- Stands a toy rider's flat wooden torso upright on a wooden deck.
- Datum: the deck's top, below the torso's front face, x toward the rear. The torso is 2 mm thick, from x = 0 to 2, and its square lower edge is 1.8 mm above the deck.
- Torso fixing: one M2 bolt, 16.4 mm up.
- Deck fixing: one 2 mm tapping screw at x = 4.4, head 3.8 mm across. A cable tie later runs over that head.
- Load: the toy tips over at 0.7 N or less on the rider's head, 75 mm above the deck. A push of 1 N there must leave no bend.
- Handled by children, indoors.
- Yearly need: 50,000.

An L of steel strip, 6 mm wide and 1.2 mm thick, stamped and bent once, then nickel plated. The upright stands in front of the torso and the foot runs back beneath it. The inner bend radius of 0.6 mm ends exactly where the torso begins, so the wood lies flat on the upright.

Both ends are rounded about their 2.2 mm holes. The upright has a second hole, 5 mm below the bolt. The weakest section is at the screw's hole, where a push to the rear bends the foot: (6 − 2.2) × 1.2² / 6 = 0.91 mm³, with the head about 75 mm above. One newton gives 82 MPa, well below the yield of DC01. At 3 N it would be about 250 MPa and the strip would bend. That takes someone holding the toy down, and mild steel can be straightened by hand.

The model, in CadQuery:

```python
"""Torso bracket. The origin is on the deck, under the torso's front face."""

import cadquery as cq

ROD_D = 2.0
PLAY = 0.2  # clearance of the holes round screw and bolt
RUN_BORE = ROD_D + PLAY
DECK_T = 6.0
HOLE_PITCH = 5.0
TORSO_X = 54.0
TORSO_BOLT_Z = 22.4
TORSO_BRACKET_W, TORSO_BRACKET_T, TORSO_BRACKET_R, TORSO_BRACKET_HOLES, TORSO_SCREW_X = 6.0, 1.2, 0.6, 2, 58.4

top, toe = TORSO_BOLT_Z - DECK_T, TORSO_SCREW_X - TORSO_X
half, t, r = TORSO_BRACKET_W / 2, TORSO_BRACKET_T, TORSO_BRACKET_R

foot = cq.Workplane("XY", origin=(toe, 0, 0))
back = cq.Workplane("YZ", origin=(-t, 0, top))
bolts = [(0, -k * HOLE_PITCH) for k in range(TORSO_BRACKET_HOLES)]

bracket = (
    cq.Workplane("XZ")
    .polyline([(-t, 0), (toe, 0), (toe, t), (0, t), (0, top), (-t, top)])
    .close()
    .extrude(half, both=True)
    .edges(cq.selectors.NearestToPointSelector((-t, 0, 0)))
    .fillet(r + t)
    .edges(cq.selectors.NearestToPointSelector((0, 0, t)))
    .fillet(r)
    .union(foot.circle(half).extrude(t))
    .union(back.circle(half).extrude(t))
    .cut(foot.circle(RUN_BORE / 2).extrude(t))
    .cut(back.pushPoints(bolts).circle(RUN_BORE / 2).extrude(t))
)

result = bracket
```
